In a microscope's focus drive, this upright carries a vertical linear guide and stands on a flat base plate. The guide's rail is 75 mm long and 12 mm wide, and its block, 45.4 mm long, moves 12 mm between fixed stops. A motor bracket sits on top, 80 mm above the base. An M8x1 sensor has to look forward at the steel block, 11 mm to one side of the rail's centreline and 20 mm above the base. The moving parts weigh 0.8 kg, with their centre about 65 mm in front of the rail's mounting face. The image must not shake at 40x. 400 a year.

Stiffness decides this part. The load is only 8 N x 65 mm = 0.5 N m, but at 40x a few micrometres show. A 22.2 mm thick bar bends by less than 1 µm over its height; the same bar 6.35 mm thick would bend by about 30 µm.

I saw 80 mm from 38.1 x 22.2 mm 6061 bar, then drill and tap. The rail isn't centred on the width. On a 31.75 mm bar with the rail in the middle, the sensor's hole would leave 0.9 mm of metal at the edge, so the extra width is all on that side and leaves 7 mm.

Two M4 threads in the foot stand 15 mm behind the rail's face. The load tips the column forward over that edge, and at this lever the pair holds it with 34 N. Two reamed holes take the stop pins.

The sawn bar alone would be no use: without its nine holes nothing can be fixed to the column. They are these, with heights from the base and sides from the rail's centreline:
- Foot: two M4, 11 mm deep, 9 mm to either side, 15 mm behind the rail's face.
- Rail: two M3, 5.5 mm deep, on the centreline, 15.5 and 65.5 mm up.
- Top, for the motor bracket: two M3, 6.6 mm deep, 3.2 mm behind the rail's face, one 5 mm to the sensor's side and one 10 mm to the other.
- Sensor: M8x1 right through from back to front, 11 mm to the wide side, 20 mm up.
- Stop pins: two reamed to 3.98 mm, 8 mm deep, 10 mm to the sensor's side, 9.3 and 70.7 mm up.

CAD program (FreeCAD, mm):

```python
"""Focus column: the sawn bar with its nine holes.

The origin is at the top, on the rail's centreline and mounting face; the base is at y = -80.
+y points up, +z forward to the rail, +x to the sensor's side.
"""

import FreeCAD as App
import Part
from FreeCAD import Vector

BAR_W = 31.75
BAR_H = 22.225
COLUMN_L = 80
COLUMN_W = 38.1

UP, DOWN = Vector(0, 1, 0), Vector(0, -1, 0)
FORWARD, BACK = Vector(0, 0, 1), Vector(0, 0, -1)

# Threads: diameter, pitch, depth, start, direction
THREADS = [
    (4, 0.7, 11.05, Vector(-9, -COLUMN_L, -15), UP),  # foot
    (4, 0.7, 11.05, Vector(9, -COLUMN_L, -15), UP),
    (3, 0.5, 5.5, Vector(0, 15.5 - COLUMN_L, 0), BACK),  # rail
    (3, 0.5, 5.5, Vector(0, 65.5 - COLUMN_L, 0), BACK),
    (3, 0.5, 6.65, Vector(-10, 0, -3.175), DOWN),  # motor bracket
    (3, 0.5, 6.65, Vector(5, 0, -3.175), DOWN),
    (8, 1, BAR_H + 2, Vector(11, 20 - COLUMN_L, -BAR_H), FORWARD),  # sensor, right through
]
PIN_D, PIN_DEPTH, PIN_X, PIN_HEIGHTS = 3.98, 8, 10, (9.3, 70.7)  # reamed for the stop pins

width = COLUMN_W
length = COLUMN_L

part = Part.makeBox(width, length, BAR_H, Vector(-BAR_W / 2, -length, -BAR_H))

# The tapping drill goes three pitches deeper than the thread
for d, pitch, depth, start, direction in THREADS:
    part = part.cut(Part.makeCylinder((d - pitch) / 2, depth + 3 * pitch, start, direction))
    part = part.cut(Part.makeCylinder(d / 2, depth, start, direction))

for height in PIN_HEIGHTS:
    part = part.cut(Part.makeCylinder(PIN_D / 2, PIN_DEPTH, Vector(PIN_X, height - length, 0), BACK))

result = part
Part.show(result)
```
